Forward buoyancy of an underwater vehicle, on its deck. Datum: deck top amidships, x forward, y to port, z up, in mm.
- Gives lift in the sea down to 300 m.
- Four posts, 14 across and 87 tall with M8 threads on top, at (163, ±176) and (307, ±149).
- Rubbing straps at x 163, inner radius 265 about a fore-aft axis at z -70. M5 screws at 0, ±17, ±33.5, ±50.5 and ±64 degrees from the crown.
- Thruster ducts 110 across at (0, ±152, 73), tops leaning 20 degrees inward.
- Lifting post at the origin, 35 square and 172 tall, under a ring 66 across.
- Sensor head turning about a cross axis at x 400, z 31. It needs 172 of width and sweeps 150 back. Outside that width stand its two cheeks, 25 thick and 55 tall, from x 374 to 424.
- Leads loop up to z 78, forward of x 120.
- Deck ribs 12 wide and 32 tall at y ±68, to x 175; hoop ends 28 thick and 31 tall at x 163, beyond y ±250.
- A second float starts at x 0.
- 60 a year.

At 30 bar ordinary foam crushes, so this is syntactic foam of 0.37 g/cm³. Each litre lifts about 0.65 kg in the sea. It is cast in a shut mould with 1 degree of draft, or half a degree along the lifting post, then drilled in a jig and painted.

The outside follows the straps at radius 265 and closes toward the nose in an arc of 363. Underneath, a room 250 wide and 85 high clears the leads, and it starts 72 from the middle so that the foam there stays solid. The side notches widen upward with the draft, and leave about 3 round the ducts. The cut-out for the head starts at x 239, 161 behind its axis.

Foam can't take a screw's clamp. The holes over the posts are therefore 21.5 across, for bonded sleeves, and the strap holes are 10.1, for bonded metal threads. The rims of the notches, of the lifting eye's well and of the head's cut-out are rounded to 5, since sharp foam edges chip. The hoop recesses, the drilled holes and the blunt tips beside the cut-out are drawn sharp, so their edges must be broken lightly with sandpaper before painting.

The model, in FreeCAD:

```python
"""Bow float. The deck's top, z 0 in the brief, is at z 365 here (FLOAT_Z); x and y are the same."""

import math
import FreeCAD as App
import Part
from FreeCAD import Vector

UP = Vector(0, 0, 1)
FORE = Vector(1, 0, 0)
BOTH = (1, -1)
HULL_Z, FLOAT_R, FLOAT_END_R = 295, 265, 363
FLOAT_Z, CEILING_Z, TUNNEL_Y, SEAM = 365, 450, 125, 3
TUNNEL_X = 72  # the floats are solid as far as here, which sets their lift
BOW_X, DRAFT, FLOAT_EDGE = 422, 1, 5
NOTCH_R, CUTOUT_X, CUTOUT_Y, CUTOUT_R = 56.5, 238, 86, 14
WELL, WELL_Z, FLOAT_PLAY, HOOP_RECESS = (72, 46), 525, 3, (46, 247)
HORN_X, HORN_R = 388, 10  # the blunt ends of the bow float's upper horns
HOOP_X = 163
BOW_BOLTS = [(x, s * y) for x, y in ((HOOP_X, 176), (307, 149)) for s in BOTH]
FLOAT_SLEEVE = (16, 21.3)  # bonded sleeves take the clamp of the screws, and leave 1 of play round the standoffs
INSERT_D = 10.1
INSERT_L = 10
TOP_SCREWS = (-33.5, -17, 0, 17, 33.5)
SHOULDER_SCREWS = (50.5, 64)
GIRDER_Y = 68
GIRDER_T = 12
GIRDER_H = 32
GIRDER_X = (50, 150, 175)
POST_W = 35
CANT = 20
LIFT_PROP = (152, 438)


def sin(degrees):
    return math.sin(math.radians(degrees))


def cos(degrees):
    return math.cos(math.radians(degrees))


def tan(degrees):
    return math.tan(math.radians(degrees))


def crown(degrees):
    """The way out of the floats, so many degrees to port of straight up."""
    return Vector(0, sin(degrees), cos(degrees))


def drill(part, holes):
    """Takes the holes out of the part; depth is that of the full diameter."""
    for at, along, d, depth in holes:
        r = d / 2
        section = [(0, 0), (r, 0), (r, depth), (0, depth + r / tan(59)), (0, 0)]
        face = Part.Face(Part.makePolygon([Vector(x, 0, z) for x, z in section]))
        tool = face.revolve(Vector(0, 0, 0), UP, 360)
        tool.Placement = App.Placement(at, App.Rotation(UP, along))
        part = part.cut(tool)
    return part


def ring(arcs):
    """A closed wire of arcs, with straight lines from each to the next."""
    edges = []
    for a, b in zip(arcs, arcs[1:] + arcs[:1]):
        edges += [a, Part.makeLine(a.Vertexes[-1].Point, b.Vertexes[0].Point)]
    return Part.Wire(edges)


def rounded_rectangle(x, y, z, length, width, r):
    a, b = length / 2 - r, width / 2 - r
    centres = [(x + a, y + b), (x - a, y + b), (x - a, y - b), (x + a, y - b)]
    return ring([Part.makeCircle(r, Vector(cx, cy, z), UP, 90 * i, 90 * i + 90) for i, (cx, cy) in enumerate(centres)])


def drafted_block(x, y, z, length, width, r, height, taper):
    """A rounded block from z up, or down if height is negative; it narrows on the way if taper is positive."""
    grow = -abs(height) * tan(taper)
    start = rounded_rectangle(x, y, z, length, width, r)
    end = rounded_rectangle(x, y, z + height, length + 2 * grow, width + 2 * grow, r + grow)
    return Part.makeLoft([start, end], True, True)


def notch(s):
    """The room round a vertical thruster, open to the side."""
    wires = []
    for z, r in ((-125, NOTCH_R), (175, NOTCH_R + 300 * tan(DRAFT))):
        low, high = sorted((0, s * 200))
        wires.append(ring([Part.makeCircle(r, Vector(0, high, z), UP, 0, 180),
                           Part.makeCircle(r, Vector(0, low, z), UP, 180, 360)]))
    tool = Part.makeLoft(wires, True, True)
    tool.Placement = App.Placement(Vector(0, s * LIFT_PROP[0], LIFT_PROP[1]), App.Rotation(FORE, s * CANT))
    return tool


def nose(s):
    """What is taken off the end of an upper horn."""
    wires = []
    for z, grow in ((CEILING_Z - 1, 0), (CEILING_Z + 29, 30 * tan(DRAFT))):
        r = HORN_R - grow
        x, y = HORN_X - HORN_R, CUTOUT_Y + HORN_R
        start = Vector(x, s * (y - r), z)
        middle = Vector(x + r * cos(45), s * (y - r * sin(45)), z)
        end = Vector(x + r, s * y, z)
        sides = Part.makePolygon([end,
                                  Vector(x + r, s * (TUNNEL_Y - 5 + grow), z),
                                  Vector(BOW_X + grow, s * (TUNNEL_Y - 5 + grow), z),
                                  Vector(BOW_X + grow, s * (CUTOUT_Y - 5 - grow), z),
                                  Vector(x, s * (CUTOUT_Y - 5 - grow), z),
                                  start])
        wires.append(Part.Wire([Part.Arc(start, middle, end).toShape()] + sides.Edges))
    return Part.makeLoft(wires, True, True)


def skin_radius(x):
    return FLOAT_R - FLOAT_END_R + math.sqrt(FLOAT_END_R ** 2 - max(0, x - HOOP_X) ** 2)


def hull():
    """Upper half of the body of revolution: straight as far as the hoop, then an arc."""
    hoop = Vector(HOOP_X, FLOAT_R, HULL_Z)
    middle = Vector(300, skin_radius(300), HULL_Z)
    tip = Vector(BOW_X, skin_radius(BOW_X), HULL_Z)
    sides = Part.makePolygon([tip, Vector(BOW_X, 0, HULL_Z), Vector(0, 0, HULL_Z), Vector(0, FLOAT_R, HULL_Z), hoop])
    section = Part.Face(Part.Wire([Part.Arc(hoop, middle, tip).toShape()] + sides.Edges))
    return section.revolve(Vector(0, 0, HULL_Z), FORE, 180)


def float_underside():
    """The room under a float, which the mould's core forms."""
    lean = tan(DRAFT) * (CEILING_Z - FLOAT_Z)
    below = FLOAT_Z - 5
    room = [drafted_block(TUNNEL_X + 250, 0, below, 500, 2 * (TUNNEL_Y + lean), 10, CEILING_Z - FLOAT_Z + 5, DRAFT)]
    # grooves over the girders
    for s in BOTH:
        room.append(drafted_block(0, s * GIRDER_Y, below, 2 * (GIRDER_X[2] + FLOAT_PLAY), GIRDER_T + 2 * FLOAT_PLAY, 3,
                                  5 + GIRDER_H + FLOAT_PLAY, DRAFT))
    return room


def float_holes():
    angles = [*TOP_SCREWS, *(s * a for s in BOTH for a in SHOULDER_SCREWS)]
    holes = [(Vector(HOOP_X, 0, HULL_Z) + crown(a) * FLOAT_R, crown(a) * -1, INSERT_D, INSERT_L + 1) for a in angles]
    return holes + [(Vector(x, y, FLOAT_Z), UP, FLOAT_SLEEVE[1] + 0.2, 170) for x, y in BOW_BOLTS]


def is_rim(edge):
    """Whether the edge bounds an opening in the skin."""
    p = edge.valueAt((edge.FirstParameter + edge.LastParameter) / 2)
    if p.z < FLOAT_Z + 1 or p.x > BOW_X + 0.01:
        return False
    if abs(p.x - SEAM / 2) < 0.05 or abs(p.x - HOOP_X) < 0.05:
        return False
    return abs(math.hypot(p.y, p.z - HULL_Z) - skin_radius(p.x)) < 0.01


def float_casting():
    """The floats are cast from syntactic foam of 0.37 g/cm3, rated to 300 m."""
    part = hull().common(Part.makeBox(500, 600, 300, Vector(SEAM / 2, -300, FLOAT_Z)))
    # notches, canted with the vertical thrusters
    for s in BOTH:
        part = part.cut(notch(s))
    # well of the lifting eye, the way of its post, and the sonar's cut-out
    part = part.cut(drafted_block(0, 0, WELL_Z, *WELL, 6, 50, -DRAFT))
    post = POST_W + 2 * FLOAT_PLAY
    part = part.cut(drafted_block(0, 0, WELL_Z + 1, post, post, 3, FLOAT_Z - WELL_Z - 2, DRAFT / 2))
    part = part.cut(drafted_block(CUTOUT_X + 151, 0, FLOAT_Z - 1, 300, 2 * CUTOUT_Y - 2, CUTOUT_R, 210, -DRAFT))
    for room in float_underside():
        part = part.cut(room)
    # the rims of the openings cut so far are rounded
    part = part.removeSplitter()
    part = part.makeFillet(FLOAT_EDGE, [e for e in part.Edges if is_rim(e)])
    for s in BOTH:
        part = part.cut(nose(s))
    # recesses for the heads of the hoop
    for s in BOTH:
        part = part.cut(drafted_block(HOOP_X, s * (HOOP_RECESS[1] + 20), FLOAT_Z, HOOP_RECESS[0], 40, 6, 60, -DRAFT))
    return part


blank = float_casting()
holes = float_holes()

result = drill(blank, holes)
Part.show(result)
```
